- The last piece of a robot arm. Tools bolt to it, and it houses a small circuit board.
- Tool face: ISO 9409-1-50-4-M6, 47.5 mm from the arm-side mouth, which is z = 0.
- Arm side: a spigot Ø65.9 enters 8.5 mm. It has eight radial M3 threads at z = -4.5 and a 3 mm clocking pin at z = -3.5, 22.5° from the nearest thread. A rubber band, 9 wide, covers the screws on a neck of Ø73.
- Board: Ø56 x 1.6, four M2.5 screws on Ø49, solder ends under its middle, and plugs above it toward the arm.
- A panel socket with an M8 x 1 thread must be reached from the side.
- Load: a 5 kg tool, 35 N m at peak.
- Humid, with spray. Outside Ø80 at most. 50 a year.

The standard fixes one end and the arm's spigot the other, so my choices lie between them. I turn it from 6061-T6, then mill and drill it.

The body is Ø76 and steps down to the standard's Ø63 for the last 3 mm. From the arm side a Ø58 bore runs to z = -30, where the board lies on a flat floor. A relief Ø44 and 4 deep clears its solder ends. Under it 7.5 mm of metal remain above the 6 mm deep tool pilot, so the board's room stays closed toward the tool. Its thinnest wall is beside the tool's M6 holes: they are drilled 14 deep, 0.5 mm past the relief's floor, and leave 0.5 mm to its side.

The board's screws stand 45° from the tool's four M6 holes, because both sets are blind and nearly on one circle. The M6 threads are 11 deep. At 35 N m of twist each screw takes 35 / 0.025 / 4 = 350 N. If the 35 N m bend the flange across two opposite screws, one is pulled with 35 / (2 x 0.025) = 700 N. Both are small beside the preload of an M6 screw of grade 8.8, some 9 kN.

The panel socket goes in at z = -22, between the band and the tool face. A Ø14 spot face seats it square, with 7.5 mm of wall left for its thread.

CAD program (build123d, mm):

```python
"""Tool flange."""

import math
from types import SimpleNamespace
from build123d import *

FLANGE_OFFSET = 94
JOINT_GAP = 1  # between a housing and the port that its output drives
SEAM_SLANT = 15
BOARD = 1.6
LEAD_IN = 0.5
SLIP = 0.04
BAND_STRETCH = 0.022
READ_GAP = 1.4  # from the encoder rings to the board: 0.9 of reader chip and 0.5 of air, set with a gauge on the standoffs
PIN_D = 3
NOTCH_DEEP = 5.5
LUG_DEEP = 5


class JointSize(SimpleNamespace):
    __hash__ = object.__hash__


def joint_size(**sizes):
    """A joint module. Its axis is z, with the cap at +z and the output at -z; the side port looks along +x. The levels follow from the stack."""
    j = JointSize(**sizes)
    j.output_z = -j.front - JOINT_GAP
    j.flange_z = -j.front + j.nose
    j.casing_z = j.flange_z + j.flange
    j.ledge_z = j.casing_z + j.casing_flange
    j.spline_z = j.casing_z + j.spline
    j.cam_z = j.spline_z - 1 - j.cam
    j.tip_z = j.cam_z - 2.4 * j.clip
    j.cup_z = j.cam_z - 4 * j.clip
    j.bearing_z = j.spline_z + j.seal + 1.5
    j.stack_z = j.bearing_z + j.bearing + 3.5
    j.wall_z = j.stack_z + j.stack + j.winding + 2
    j.rear_z = j.wall_z + j.bearing + 3
    j.steady_z = j.rear_z - j.steady
    j.hub_z = j.rear_z + j.brake + 0.5
    j.board_z = j.rear_z + j.post
    j.ring_z = j.board_z - READ_GAP
    j.shaft_z = j.ring_z - j.ring - 1
    j.nut_z = j.output_z - j.web
    j.cap_z = j.board_z + BOARD + j.cap_post
    j.plug_z = j.board_z + BOARD + j.plug
    j.gap_r = (j.board_d + j.d - 2 * j.wall) / 4
    j.neck_d = j.branch_d - 2 * j.band
    j.band_bore = round((1 - BAND_STRETCH) * j.neck_d, 1)
    j.end_d = j.seat_d - 2 * j.flat
    j.stem_d = j.tube_d + 1
    j.steady_race = j.steady_bore + 0.4 * (j.steady_d - j.steady_bore)
    j.mouth_d = j.d - 2 * j.wall
    j.mouth_z = round(j.seam - j.d / 2 * math.tan(math.radians(SEAM_SLANT)) - LUG_DEEP - 1)
    return j


SMALL = joint_size(
    name="Small", d=78, branch_d=76, blend=5, front=45.5, port=56, neck=9, band=1.5, seam=31, top=62, cap_edge=9,
    wall=3.5, socket_d=66, socket=8.5, throat_d=58, ledge=7, port_m=3, port_hole=3.4, port_screws=8, port_screw=10,
    nose_d=56, nose=4, flange_d=70, flange=16.5, spline_d=52, spline=3, teeth_d=43, cam=7, circle=64, m=3, screws=8, screw=25, dowel=(3, 8),
    output_d=45, output_circle=34, output_m=4, output_screws=6, output_screw=12, pilot_d=21, web=4, dish_d=50,
    casing_d=57, casing_flange=2.5, plate=4,
    shaft_d=17, bearing_d=26, bearing=5, race_d=19.9, seal_d=23, seal=3, seat_d=16, flat=0.7, clip=1, groove_d=15.2, bore=11.5,  # DIN 471 groove
    stator_d=50, stack=14, winding=4, gap_d=35, rotor_bore=26, lead_r=21.8, lead_hole=4.2,
    brake_d=39, brake=10, brake_circle=33, brake_m=2.5, brake_screw=12,
    steady_bore=8, steady_d=12, steady=3.5,  # bearing MR128
    tube_d=10, tube_pitch=0.75, tube_bore=6.35, shank_d=9, tube_flats=8, nut=(18, 4), ring=2, motor_ring_d=44, output_ring_d=29,
    readers={"motor": ("iC-MU200", 32, 2, 18.5), "output": ("iC-MU", 32, 1.28, 11.25)},
    post_r=25.5, post=20, cap_post=15, board_d=62, board_hole=11, plug=10,
    plugs={"J1": (24, -3, 90), "J2": (-24, -3, 270), "J3": (0, 25.5, 0), "J4": (-11, -23, 0)})
TOOL_LENGTH = FLANGE_OFFSET + SMALL.output_z
ISO_D, ISO_STEP, ISO_CIRCLE, ISO_PILOT, ISO_RECESS, ISO_PIN = 63, 3, 50, 31.5, 6, 6  # ISO 9409-1-50-4-M6
TOOL_ROOM = 30
TOOL_RELIEF = 4
TOOL_RELIEF_D = 44
TOOL_BOARD_R = 24.5
TOOL_SOCKET_Z = -22
TOOL_SOCKET_ANGLE = 135
TOOL_SPOT = 14  # spot face under the tool socket
PITCH = {2.5: 0.45, 3: 0.5, 4: 0.7, 5: 0.8, 6: 1, 8: 1.25, 10: 1.5, 20: 1.5}
SUNK_HEAD, SUNK_UNDER = 2.24, 0.25
UP = (Align.CENTER, Align.CENTER, Align.MIN)
FLIP = Rot(180, 0, 0)


def ring_of(circle, count, z=0, start=0):
    return [Rot(0, 0, start + 360 * k / count) * Pos(circle / 2, 0, z) for k in range(count)]


def radial(d, count, z, start=0):
    """Places on a cylinder, with their z outward."""
    return [place * Rot(0, 90, 0) for place in ring_of(d, count, z, start)]


def each(frames, places):
    return [f * p for f in frames for p in places]


def half_section(*points):
    """The face to revolve, from corners (diameter, z); a third number chamfers that corner."""
    spots, outline = [Vector(p[0] / 2, p[1]) for p in points], []
    for k, p in enumerate(points):
        neighbours = (spots[k - 1], spots[(k + 1) % len(spots)])
        outline += [spots[k] + (n - spots[k]).normalized() * p[2] for n in neighbours] if len(p) > 2 else [spots[k]]
    with BuildSketch(Plane.XZ) as sketch:
        with BuildLine():
            Polyline(*outline, close=True)
        make_face()
    return sketch.sketch


def holes(places, d, depth, tap=False, blind=False, ream=False, sink=0, counterbore=None, pitch=None):
    """Like holes, each down the -z of its place. A blind thread is drilled three pitches deeper."""
    return SimpleNamespace(places=places, d=d, depth=depth, tap=tap, blind=blind, ream=ream, sink=sink, counterbore=counterbore, pitch=pitch or PITCH.get(d))


def sink_for(m):
    return SUNK_HEAD * m + 2 * SUNK_UNDER


def hole_shape(h, above=0.2):
    mouth = [(h.d, above)]
    if h.sink:
        mouth = [(h.sink + 2 * above, above), (h.d, (h.d - h.sink) / 2)]
    if h.counterbore:
        mouth = [(h.counterbore[0], above), (h.counterbore[0], -h.counterbore[1]), (h.d, -h.counterbore[1])]
    foot = [(h.d, -h.depth)]
    if h.tap and h.blind:
        foot += [(h.d - h.pitch, -h.depth), (h.d - h.pitch, -h.depth - 3 * h.pitch)]
    return Solid.revolve(half_section((0, above), *mouth, *foot, (0, foot[-1][1])).face(), 360, Axis.Z)


def drill(patterns):
    """Cuts hole patterns from the part that is being built."""
    for h in patterns:
        shape = hole_shape(h)
        with Locations(*h.places):
            add(shape, mode=Mode.SUBTRACT)


def port_places(j, d):
    """The radial screws' places on diameter d; the port's face is z = 0, and it opens toward +z."""
    return radial(d, j.port_screws, -j.neck / 2, 180 / j.port_screws)


def port_holes(j, port):
    return holes(each([port], port_places(j, j.neck_d)), j.port_hole, (j.neck_d - j.socket_d) / 2 + 0.5, sink=sink_for(j.port_m))


def cut_notch(j, port):
    with Locations(port * Pos(j.socket_d / 2 - 1, 0, -NOTCH_DEEP)):
        Box(j.wall + 2, PIN_D + SLIP, j.neck, align=(Align.MIN, Align.CENTER, Align.MIN), mode=Mode.SUBTRACT)


def cut_port(j, port):
    """Machines a port on the part that is being built: the socket, the neck for the band, and the notch."""
    axis = Axis(port.position, Plane(port).z_dir)
    socket = half_section((0, -j.socket), (j.socket_d, -j.socket), (j.socket_d, -LEAD_IN), (j.socket_d + 4 * LEAD_IN, LEAD_IN), (0, LEAD_IN))
    neck = half_section((j.neck_d, -j.neck), (j.d + 4, -j.neck), (j.d + 4, 1), (j.neck_d, 1))
    for face in (socket, neck):
        revolve(port * face, axis, mode=Mode.SUBTRACT)
    cut_notch(j, port)


TOOL_FACE = Pos(0, 0, -TOOL_LENGTH) * FLIP
TOOL_SOCKET = radial(SMALL.branch_d - 3, 1, TOOL_SOCKET_Z, TOOL_SOCKET_ANGLE)[0]


def tool_flange_holes():
    return [holes(each([TOOL_FACE], ring_of(ISO_CIRCLE, 4, 0, 45)), 6, 11, tap=True, blind=True), holes(each([TOOL_FACE], ring_of(ISO_CIRCLE, 1)), ISO_PIN, 6, ream=True, blind=True),
            holes(ring_of(2 * TOOL_BOARD_R, 4, -TOOL_ROOM), 2.5, 5.5, tap=True, blind=True), port_holes(SMALL, Pos()), holes([TOOL_SOCKET], 8, 8.5, tap=True, pitch=1)]


d, step = SMALL.branch_d, ISO_STEP - TOOL_LENGTH
with BuildPart() as flange:
    revolve(half_section((0, ISO_RECESS - TOOL_LENGTH), (ISO_PILOT, ISO_RECESS - TOOL_LENGTH), (ISO_PILOT, -TOOL_LENGTH, LEAD_IN), (ISO_D, -TOOL_LENGTH, LEAD_IN), (ISO_D, step), (d, step, 1.5), (d, 0),
                         (SMALL.throat_d, 0), (SMALL.throat_d, -TOOL_ROOM), (TOOL_RELIEF_D, -TOOL_ROOM), (TOOL_RELIEF_D, -TOOL_ROOM - TOOL_RELIEF), (0, -TOOL_ROOM - TOOL_RELIEF)), Axis.Z)
    cut_port(SMALL, Pos())
    with Locations(TOOL_SOCKET):
        Cylinder(TOOL_SPOT / 2, 5, align=UP, mode=Mode.SUBTRACT)
    drill(tool_flange_holes())

result = flange.part
```
